When a ball-guided carriage comes off its rail, the loaded balls must not drop out. Design what keeps them in, one for each side of the carriage, 4,000 a year.

Take x from the carriage's middle and y from the rail's middle. The balls are 3 mm, in a row at y 7.8 along the 48 mm table. On the rail they run in its groove, and at the bottom of that groove is a relief 0.8 mm wide that reaches in to y 5.6. Your part may use that relief but must touch neither rail nor balls in service.

Beyond the table are acetal end covers. Each has a groove in its outer face, 0.55 mm wide, running outward along y to 8.2, with its floor at x ±28.25. A rubber wiper is later clamped over it, at x ±28.55. Balls are loaded from the rail side after this part is in, so it has to give way and spring back.

Only something thin and springy fits between the balls and the bottom of the relief. I use 0.4 mm stainless wire, 304, bent on a wire machine with no tooling of its own.

The straight run lies at y 6. Its edge is then 0.1 mm from the balls and 0.2 mm from the relief's floor, with 0.2 mm above and below. In service it touches neither rail nor balls. With the rail away, a ball moves only 0.1 mm before it meets the wire.

Each end turns outward into a hook that reaches y 7.9 and lies in the cover's groove. Between the hooks the wire measures 56.5 mm, the distance between the groove floors. The hooks stand 0.1 mm out of their grooves, so the wiper clamps them. The bends have a 0.6 mm radius on the wire's centre line. Held only at its ends, the wire bows aside as each ball snaps past.

CAD program (build123d, mm):

```python
"""Ball retainer. x = 0 is the carriage's middle; y = 0 is the middle of the straight run, 6 mm from the rail's middle."""

from build123d import *

WIRE_D, WIRE_Y, WIRE_BEND, HOOK_Y = 0.4, 6, 0.6, 7.9  # ball retainer
TABLE_L = 48
COVER_T = 5.2
REBATE_DEPTH = 0.65
HOOK_GROOVE_DEPTH = 0.3
RETAINER_X = TABLE_L / 2 + COVER_T - REBATE_DEPTH - HOOK_GROOVE_DEPTH + WIRE_D / 2

with BuildPart() as retainer:
    with BuildLine() as path:
        FilletPolyline((-RETAINER_X, HOOK_Y - WIRE_Y), (-RETAINER_X, 0), (RETAINER_X, 0), (RETAINER_X, HOOK_Y - WIRE_Y), radius=WIRE_BEND)
    with BuildSketch(Plane((-RETAINER_X, HOOK_Y - WIRE_Y, 0), z_dir=(0, -1, 0))):
        Circle(WIRE_D / 2)
    sweep(path=path.line)

result = retainer.part
```
